Fixed horizontal tail of a survey plane with a 0.6 m² wing of 2.5 m span. The tail sits about 1 m behind the wing. Frame: x from the middle, y aft, heights from the tail's chord plane, in mm.

- It stays on for packing, in a case 850 wide.
- Load: 30 N up or down.
- A saddle below and a fin mount above clamp it, with faces 7 below and 7 above the chord plane and up to 26 wide. Two 10 mm posts pass through at y = 1050 and 1132, and leads at y = 1096.
- A 6 x 4 carbon tube, 640 long, lies at y = 1108, 2 below the chord plane. The saddle's arms hold it out to x = ±45.
- Elevator: 596 wide, hinged at y = 1158, with 3 mm hinge shanks at x = ±90 and ±270.
- Elevator servo, 23 x 12 x 24, near x = 52.
- 1,000 a year.

The span is 720 mm, inside the case's width. With a root chord of 165 mm, elevator included, the tail has 0.105 m². At 1 m behind a wing of 0.24 m mean chord that gives a tail volume of about 0.7, enough for steady flight.

Bead-moulded foam forms it, parted on the chord plane. The tube carries the bending: 15 N on each half, some 128 mm outside the saddle's arm, gives 1,920 / 17 = 113 MPa. Its groove opens downward, so the saddle's arms can reach the tube and be glued to it, and no foam has to hold the tail against rolling.

In the middle, flat seats leave 14 mm of foam between saddle and fin mount. The posts pass through 10.2 mm holes, so the bolts squeeze the posts and not the foam.

The servo's pocket opens downward with 1.5° of draft. The elevator's bay starts 1.2 mm ahead of the hinge line, and the four hinge holes are drilled in a jig, because they run across the mould's opening.

The part in build123d (millimetres):

```python
"""Tailplane. z is up from the floor under the plane, so the chord plane lies at z = 204."""

import functools
import math
from typing import NamedTuple
from build123d import *

SIDES = (1, -1)  # above, below the chord plane
PLAY = 0.1  # on each side of a glued seat
FOAM_DRAFT = 1.5
TRAILING_EDGE = 3
BOOM_END = 1146
TAIL_Z, TAIL_FLAT = 204, 7
TAIL_ROOT = (0, 1030, 1195, TAIL_Z, TAIL_Z, 17, 0)
TAIL_TIP = [(x, front, back, TAIL_Z, TAIL_Z, thick, 0) for x, front, back, thick in
            [(325, 1062, 1193, 13), (343, 1065, 1193, 12.5), (355, 1073, 1193, 10), (360, 1088, 1192, 5)]]
ELEVATOR_Y = 1158
ELEVATOR_HALF = 298
TAIL_SPAR_Y = 1108
TAIL_SPAR_Z = 202
TAIL_SPAR_HALF = 320
TAIL_SPAR_D = 6
TAIL_BOLTS = (1050, 1132)
TAIL_POST = 10
TAIL_WIRE_Y = 1096
TAIL_WIRE_SLOT = (4.5, 10)
SADDLE_FRONT = 1000
RAIL_FOOT = (13, 6, 2)
HINGE_GAP = 1.2
POINT_D = 3
POINT_LONG = 18
POINT_NOTCH = (2.8, 3.8)
HORN_HOLE = (-16, -16.6)
SERVO_ARM, SERVO_TOP, SERVO_LUG = 15, 6, (11, 2, 4.5)
SMALL_SERVO = (23, 12, 24)
LONG_LINK = 92


class Control(NamedTuple):
    """A control surface with its linkage. frame: on the hinge line at the horn, x along the hinge, y aft, z away from the horn."""
    frame: Location
    hand: int  # 1 if the servo's case lies toward -x
    hinges: tuple
    droop: float  # of the hinge points' shanks in the surface
    bevels: tuple  # of the surface's nose, above and below
    horn_y: float
    seats: tuple  # of horn and backplate
    servo: tuple
    shaft_z: float
    lean: float  # of the servo's arm, aft
    link: float

    @property
    def horn(self):
        return self.frame * Pos(0, self.horn_y, self.seats[0])

    @property
    def backplate(self):
        return self.frame * Pos(0, self.horn_y, self.seats[1])

    @property
    def rod(self):
        """At the arm's pin, y toward the horn's."""
        y, z = self.horn_y + HORN_HOLE[0], self.seats[0] + HORN_HOLE[1]
        arm_z = self.shaft_z - SERVO_ARM * math.cos(math.radians(self.lean))
        slope = math.asin((z - arm_z) / self.link)
        return self.frame * Pos(0, y - self.link * math.cos(slope), arm_z) * Rot(math.degrees(slope), 0, 0)

    @property
    def shaft(self):
        pin = (self.frame.inverse() * self.rod).position
        return self.frame * Pos(0, pin.Y - SERVO_ARM * math.sin(math.radians(self.lean)), self.shaft_z)

    @property
    def case(self):
        return self.shaft * Rot(0, 90 - 90 * self.hand, 0)

    @property
    def arm(self):
        return self.shaft * Rot(self.lean, 0, 0) * Rot(0, 0, 90 - 90 * self.hand)

    @property
    def clevises(self):
        return [self.rod, self.rod * Pos(0, self.link, 0) * Rot(0, 0, 180)]


ELEVATOR_HORN_X = 52
ELEVATOR = Control(Pos(ELEVATOR_HORN_X, ELEVATOR_Y, TAIL_Z), 1, tuple(x - ELEVATOR_HORN_X for x in (-270, -90, 90, 270)), 0, (25, 25), 14, (-1.65, 2.25),
                   SMALL_SERVO, -3, 0, LONG_LINK)
CUT = Mode.SUBTRACT


def block(x0, x1, y0, y1, z0, z1):
    return Solid.make_box(x1 - x0, y1 - y0, z1 - z0, Plane((x0, y0, z0)))


def rod(d, start, end):
    way = Vector(end) - Vector(start)
    return Solid.make_cylinder(d / 2, way.length, Plane(start, z_dir=way))


def pocket(x0, x1, y0, y1, floor, depth=30, draft=FOAM_DRAFT):
    """A drafted pocket that opens downward from its floor, or upward if depth is negative."""
    grow = abs(depth) * math.tan(math.radians(draft))
    rims = [[(x0 - g, y0 - g, z), (x1 + g, y0 - g, z), (x1 + g, y1 + g, z), (x0 - g, y1 + g, z)] for g, z in ((0, floor), (grow, floor - depth))]
    return Solid.make_loft([Wire.make_polygon(rim) for rim in rims], True)


def groove(x0, x1, y, z, d, way=-1):
    """A round-bottomed groove along x for a tube, open toward way."""
    r, mouth = d / 2 + PLAY / 2, z + 30 * way
    flare = r + 30 * math.tan(math.radians(FOAM_DRAFT))
    sides = Wire.make_polygon([(x0, y - r, z), (x0, y - flare, mouth), (x0, y + flare, mouth), (x0, y + r, z)], close=False)
    bottom = Edge.make_three_point_arc((x0, y + r, z), (x0, y, z - way * r), (x0, y - r, z))
    return Solid.extrude(Face(Wire([*sides.edges(), bottom])), (x1 - x0, 0, 0))


class Bore(NamedTuple):
    """A hole that is drilled after moulding."""
    at: Vector
    along: Vector
    d: float
    depth: float
    pitch: float = 0  # if it is tapped

    def solid(self):
        r, point = self.d / 2, self.d / 2 / math.tan(math.radians(59))
        half = Wire.make_polygon([(0, 0, -1), (r, 0, -1), (r, 0, self.depth), (0, 0, self.depth + point)])
        return Solid.revolve(Face(half), 360, Axis.Z).moved(Plane(self.at, z_dir=self.along).location)


def spot(place, *point):
    return (place * Pos(*point)).position if point else place.position


def bore(place, at, along, d, depth):
    return Bore(spot(place, *at), spot(place, *along) - place.position, d, depth)


def outline(corners):
    """A sketch through corners (x, y) or (x, y, radius)."""
    with BuildSketch() as sketch:
        add(Face(Wire.make_polygon([c[:2] for c in corners])))
        for x, y, *radius in corners:
            if radius:
                fillet(sketch.vertices().sort_by_distance((x, y, 0))[0], radius[0])
    return sketch.sketch


def window(x0, x1, y0, y1, r=0):
    return outline([(x, y, r) if r else (x, y) for x, y in ((x0, y0), (x1, y0), (x1, y1), (x0, y1))])


def upward(sketch, z0, z1):
    return Solid.extrude((Plane.XY.offset(z0) * sketch).face(), (0, 0, z1 - z0))


def faired(rows, count):
    """Rows at even steps on a smooth curve through the given ones."""
    steps = [math.hypot(b[0] - a[0], max(abs(v - u) for u, v in zip(a[1:5], b[1:5]))) for a, b in zip(rows, rows[1:])]
    rates = [[(v - u) / h for u, v in zip(a, b)] for a, b, h in zip(rows, rows[1:], steps)]
    slopes = [rates[0], *([(p * k + q * h) / (h + k) for p, q in zip(a, b)] for a, b, h, k in zip(rates, rates[1:], steps, steps[1:])), rates[-1]]
    out = []
    for i in range(count):
        s, k = i * sum(steps) / (count - 1), 0
        while k < len(steps) - 1 and s > steps[k]:
            s, k = s - steps[k], k + 1
        t, h = s / steps[k], steps[k]
        out.append([(1 + 2 * t) * (1 - t) ** 2 * a + t * (1 - t) ** 2 * h * p + t * t * (3 - 2 * t) * b + t * t * (t - 1) * h * q
                    for a, b, p, q in zip(rows[k], rows[k + 1], slopes[k], slopes[k + 1])])
    return out


def foil_points(x, front, back, z_front, z_back, thick, camber):
    """A NACA four-digit section with its camber at 40% and a blunt trailing edge, from below round the nose."""
    chord, points = back - front, []
    for k in range(-12, 13):
        u = (k / 12) ** 2
        half = 5 * thick * (0.2969 * math.sqrt(u) - 0.126 * u - 0.3516 * u ** 2 + 0.2843 * u ** 3 - 0.1036 * u ** 4) + TRAILING_EDGE / 2 * u
        arch = camber * chord * (u * (0.8 - u) / 0.16 if u < 0.4 else (1 - u) * (u + 0.2) / 0.36)
        points.append((x, front + u * chord, z_front + (z_back - z_front) * u + arch + math.copysign(half, k)))
    return points


def foil(*row):
    points = foil_points(*row)
    return Wire([Edge.make_spline(points, parameters=list(range(25))), Edge.make_line(points[-1], points[0])])


def panel(root, tip):
    """A straight taper from the root to the first row of the tip, and the rounded tip."""
    return Solid.make_loft([foil(*root), foil(*tip[0])], True).fuse(Solid.make_loft([foil(*row) for row in faired(tip, 9)]))


@functools.cache
def tail_skin():
    half = panel(TAIL_ROOT, TAIL_TIP)
    return half.fuse(half.mirror(Plane.YZ))


def surface_bay(control, x0, x1):
    """The room of a surface in its wing, with the notches of the hinges."""
    half, deep = POINT_NOTCH
    cuts = [block(x0, x1, -HINGE_GAP, 90, -30, 30), *[block(x - half, x + half, -deep, 0, -30, 30) for x in control.hinges]]
    return [cut.moved(control.frame) for cut in cuts]


def servo_pocket(control):
    long, thick, high = control.servo
    lug_at, lug_t, lug = SERVO_LUG
    spans = [(-SERVO_TOP - high - 4, -SERVO_TOP + 1, -SERVO_TOP - PLAY, long - SERVO_TOP + PLAY),
             (-lug_at - lug_t - 0.5, -lug_at + 0.5, -SERVO_TOP - lug - 0.3, long - SERVO_TOP + lug + 0.3), (-SERVO_TOP + 0.5, 3.5, -11.5, 11.5)]
    return [pocket(*sorted((control.hand * a, control.hand * b)), y0, y1, thick / 2).moved(control.shaft) for a, b, y0, y1 in spans]


def hinge_bores(control):
    return [bore(control.frame, (x, -POINT_NOTCH[1], 0), (0, -1, 0), POINT_D + PLAY, POINT_LONG - 3) for x in control.hinges]


def wire_slot(grow, z0, z1):
    half_x, half_y = (size / 2 + grow for size in TAIL_WIRE_SLOT)
    return upward(window(-half_x, half_x, TAIL_WIRE_Y - half_y, TAIL_WIRE_Y + half_y, 1.5 + grow), z0, z1)


def tailplane_blank():
    half = RAIL_FOOT[0] + 0.5
    with BuildPart() as tail:
        add(tail_skin())
        add(surface_bay(ELEVATOR, -ELEVATOR_HALF - 1.5 - ELEVATOR_HORN_X, ELEVATOR_HALF + 1.5 - ELEVATOR_HORN_X), mode=CUT)
        add([pocket(-half, half, SADDLE_FRONT, BOOM_END + 1, TAIL_Z + s * TAIL_FLAT, -s * 30) for s in SIDES], mode=CUT)
        add(groove(-TAIL_SPAR_HALF - 1, TAIL_SPAR_HALF + 1, TAIL_SPAR_Y, TAIL_SPAR_Z, TAIL_SPAR_D), mode=CUT)
        add([*servo_pocket(ELEVATOR), pocket(-2, ELEVATOR_HORN_X - 28, TAIL_WIRE_Y - 22, TAIL_WIRE_Y, TAIL_Z - 1)], mode=CUT)
        add([wire_slot(0.8, 190, 220), *[rod(TAIL_POST + 2 * PLAY, (0, y, 190), (0, y, 220)) for y in TAIL_BOLTS]], mode=CUT)
    return tail.part


blank = tailplane_blank()
bores = hinge_bores(ELEVATOR)

with BuildPart() as piece:
    add(blank)
    add([b.solid() for b in bores], mode=CUT)

result = piece.part
```
